- Closes the shoulder half of a hollow robot arm against knocks and dropped bits.
- Datum: shoulder axis, x toward the elbow, and the arm's open top face.
- Arm's outline: R78.5 about the axis, then straight flanks that each close in at 9.9°.
- M3 threads in the rim: (−66.2, ±33.7), (−12.9, ±73.2) and (75.8, ±62.2).
- A second cover, fixed, begins at x 88.2.
- The forearm passes 6 mm above the top face. This piece must slide out beneath it once unscrewed.
- Moving parts inside come within 0.5 mm of the top face.
- A 2.5 mm hexagon key must reach a screw with the cover on. The screw turns with the moving parts inside, up to 80° each way about the shoulder axis, and stands at (−56, 12.5) at mid travel.
- Carries no load; needn't seal, as the arm stands open in vacuum.
- 200 a year.

With moving parts just below and the forearm just above, only a flat plate fits: no lip, rib or raised head. I take 2.5 mm aluminium sheet, which leaves 3.5 mm under the forearm. It holds a countersunk M3 head, 1.9 mm deep, with metal to spare below, and it's stiff enough not to sag onto the parts inside.

The outline follows the arm, so nothing overhangs to be caught. On the elbow side it ends in a straight edge at x 87.8, which leaves a 0.4 mm seam to the next cover. A straight seam lets the plate slide away sideways, and its two corners are rounded to R2 for the hands that do it.

Six countersunk holes match the rim. A 5 mm hole at (−56, 12.5) lets the key through to the screw below once the arm is swung to mid travel, the only place where the two line up, so the cover stays on for that job.

It is cut by laser, with no tooling to pay for at this volume, and then countersunk.

CAD program (OpenSCAD, mm):

```openscad
// Shoulder cover.

$fn = 96;
ARC_STEPS = 360;
eps = 0.01;

CLEAR = 3.4;  // M3
CSINK_D = 6.72;  // takes an ISO 10642 M3 head
SPAN = 192;
BIG_R = 78.5;
SMALL_R = 45.5;
FLANK = asin((BIG_R - SMALL_R) / SPAN);
PLATE_CORNER = 2;
GUIDE_R = 56;
WEDGE_AT = 12.5;
COVER_T = 2.5;
COVER_INSET = 4.2;
SEAM_X = 88;
SEAM_W = 0.4;
COVER_BIG_ANGLES = [153, 100];
COVER_SMALL_ANGLES = [45];
COVER_FLANK_STEPS = [64, 90, 160];
ACCESS_D = 5;  // a key reaches the tension screw at mid travel

function polar(r, angle, x = 0) = [x + r * cos(angle), r * sin(angle)];

// A point so far along a flank from the shoulder's tangent, and so far inside it.
function on_flank(along, inset) = polar(BIG_R - inset, 90 - FLANK) + polar(along, -FLANK);

function arc(r, from, to, x = 0) =
    [for (i = [0:ARC_STEPS]) polar(r, from + (to - from) * i / ARC_STEPS, x)];

COVER_SIDE = [
    for (a = COVER_BIG_ANGLES) polar(BIG_R - COVER_INSET, a),
    for (s = COVER_FLANK_STEPS) on_flank(s, COVER_INSET),
    for (a = COVER_SMALL_ANGLES) polar(SMALL_R - COVER_INSET, a, SPAN)
];
COVER_HOLES = [for (p = COVER_SIDE, side = [1, -1]) [p[0], side * p[1]]];
SHOULDER_COVER_HOLES = [for (p = COVER_HOLES) if (p[0] < SEAM_X) p];
TENSION_SCREW = [-GUIDE_R, WEDGE_AT];

// The link's outline.
module teardrop() {
    touch = 90 - FLANK;
    polygon(concat(
        arc(BIG_R, touch, 360 - touch),
        arc(SMALL_R, -touch, touch, SPAN)
    ));
}

// The link's outline on the shoulder's side of the seam.
module cover_outline() {
    offset(r = PLATE_CORNER) offset(delta = -PLATE_CORNER)
        intersection() {
            teardrop();
            translate([-BIG_R - 1, -BIG_R - 1])
                square([BIG_R + 1 + SEAM_X - SEAM_W / 2, 2 * BIG_R + 2]);
        }
}

// A countersunk M3 hole, down from the top face at z = 0.
module countersunk_hole() {
    translate([0, 0, -COVER_T - eps])
        cylinder(d = CLEAR, h = COVER_T + 2 * eps);
    translate([0, 0, -CSINK_D / 2])
        cylinder(r1 = 0, r2 = CSINK_D / 2 + eps, h = CSINK_D / 2 + eps);
}

difference() {
    linear_extrude(COVER_T)
        difference() {
            cover_outline();
            translate(TENSION_SCREW) circle(d = ACCESS_D);
        }
    for (p = SHOULDER_COVER_HOLES)
        translate([p[0], p[1], COVER_T]) countersunk_hole();
}
```
